Design the anticlockwise propeller (seen from above) for a small ducted toy quadcopter. Two go on each craft, so 100,000 a year.

Datum: the top of the motor pod, on the rotor's axis. A plain steel shaft, 1.0 in diameter, stands 4 above it. The duct around it has a bore radius of 26.45 and flares to a mouth of radius 29, 2.9 above the datum. On one rotor the body's flank passes 28.1 from the axis.

The motor gives 1.4 mN m at 28,500 rpm, where we want about 31 g of thrust. The owner must be able to prise the propeller off with a thin fork and push on a new one. It will hit walls and fingers, and get wet. Our moulds open straight and don't fill edges below 0.5.

It will strike things, so I choose polypropylene, which bends and springs back. It is injection moulded along its axis.

Two blades reach radius 25.8, which leaves 2.3 to the body's flank. The pitch is 22, with the angle held to 24° near the hub. The section is cambered, 1.1 thick at the root and 0.9 near the tip, and thins to just over 0.5 at both edges, so that they still fill. The blades' middle line lies 4.7 above the pod, just over the duct's mouth.

The hub is 4 across and 6.7 high. Its bore is 0.97 for the 1.0 shaft, so it holds by friction alone. The bore is blind and 3 deep: the shaft's end stops it and leaves 1 free under the hub for the fork. A flare at the bore's mouth finds the shaft. How long the grip lasts in polypropylene is to be tested.

The part in build123d (millimetres):

```python
"""Propeller B. z = 0 is the hub's underside, 1 above the top of the motor pod."""

import math
from functools import cache
from build123d import *

WALL = 1
POD_TOP = -2.9
MOTOR_E = 5
MOTOR_Z = POD_TOP - WALL  # front face, from the duct's mouth
PROP_Z, HUB_D, HUB_H, HUB_BORE = POD_TOP + 1, 4, 6.7, 0.97
HUB_BORE_L = MOTOR_Z + MOTOR_E - PROP_Z  # the shaft's end is the stop
PROP_R, BLADE = 25.8, [(0.8, 1.5), (4, 2.3), (9, 3.6), (14, 4.45), (19, 4.6), (23.5, 3.5)]  # radius, half width
BLADE_PITCH, BLADE_ROOT_ANGLE, BLADE_CAMBER, BLADE_Z = 22, 24, 0.8, 3.7
BLADE_SECTIONS = [(0, 2.2, 1.1), (6, 3.3, 1.05), (12, 4.5, 1), (18, 5, 0.95), (24, 4.2, 0.9), (30, 2.5, 0.85)]  # radius, half width, thickness
BLADE_EDGE = 0.5  # the aerofoil thins to this at both edges; a thinner edge would not fill


def rise(length, degrees):
    return length * math.tan(math.radians(degrees))


def outline(points, corner=0.0, plane=Plane.XY, inset=0.0):
    """A polygon on a plane, drawn in by inset, with round corners."""
    turn = sum(a[0] * b[1] - a[1] * b[0] for a, b in zip(points, [*points[1:], points[0]]))
    with BuildSketch(plane) as sketch:
        Polygon(*(points if turn > 0 else points[::-1]), align=None)
        if inset:
            offset(amount=-inset, kind=Kind.INTERSECTION)
        if corner:
            fillet(sketch.vertices(), corner)
    return sketch.sketch


def turned(points, at=(0, 0, 0)):
    """A profile of (radius, height) revolved about the upright through a point."""
    with BuildPart() as part:
        revolve(outline(points, plane=Plane.XZ), Axis.Z)
    return part.part.moved(Location(at))


def blade_line(radius, half=6.0, edge=0.0, middle=0.0):
    """Three points of the cambered line across a blade, in the plane square to it, lifted at its edges and middle."""
    slope = min(BLADE_PITCH / (2 * math.pi * max(radius, 1)), rise(1, BLADE_ROOT_ANGLE))
    return [(y, BLADE_Z + lift + y * slope - BLADE_CAMBER * (y / 6) ** 2) for y, lift in ((-half, edge), (0, middle), (half, edge))]


@cache
def make_propeller_b():
    """Turns anticlockwise, seen from above."""
    with BuildPart() as blade:
        for radius, half, thickness in BLADE_SECTIONS:
            with BuildSketch(Plane.YZ.offset(radius)):
                with BuildLine():
                    back, face = (Spline(*blade_line(radius, half, side * BLADE_EDGE / 2, side * thickness / 2)) for side in (1, -1))
                    Line(back @ 0, face @ 0)
                    Line(back @ 1, face @ 1)
                make_face()
        loft()
        with BuildSketch(Plane.XY.offset(-HUB_H)):
            with BuildLine():
                edge = Spline(*BLADE, (PROP_R, 0), *[(r, -w) for r, w in reversed(BLADE)])
                Line(edge @ 1, edge @ 0)
            make_face()
        extrude(amount=3 * HUB_H, dir=(0, 0, 1), mode=Mode.INTERSECT)
    with BuildPart() as propeller:
        add(turned([(0, 0), (HUB_D / 2 - 0.04, 0), (HUB_D / 2, BLADE_Z), (HUB_D / 2 - 0.06, HUB_H), (0, HUB_H)]))
        fillet(propeller.edges().group_by(Axis.Z)[-1], 1.5)
        with PolarLocations(0, 2):
            add(blade.part)
        add(turned([(0, 0), (HUB_BORE / 2 + 0.3, 0), (HUB_BORE / 2, 0.3), (HUB_BORE / 2, HUB_BORE_L), (0, HUB_BORE_L)]), mode=Mode.SUBTRACT)
    return propeller.part


result = make_propeller_b()
```
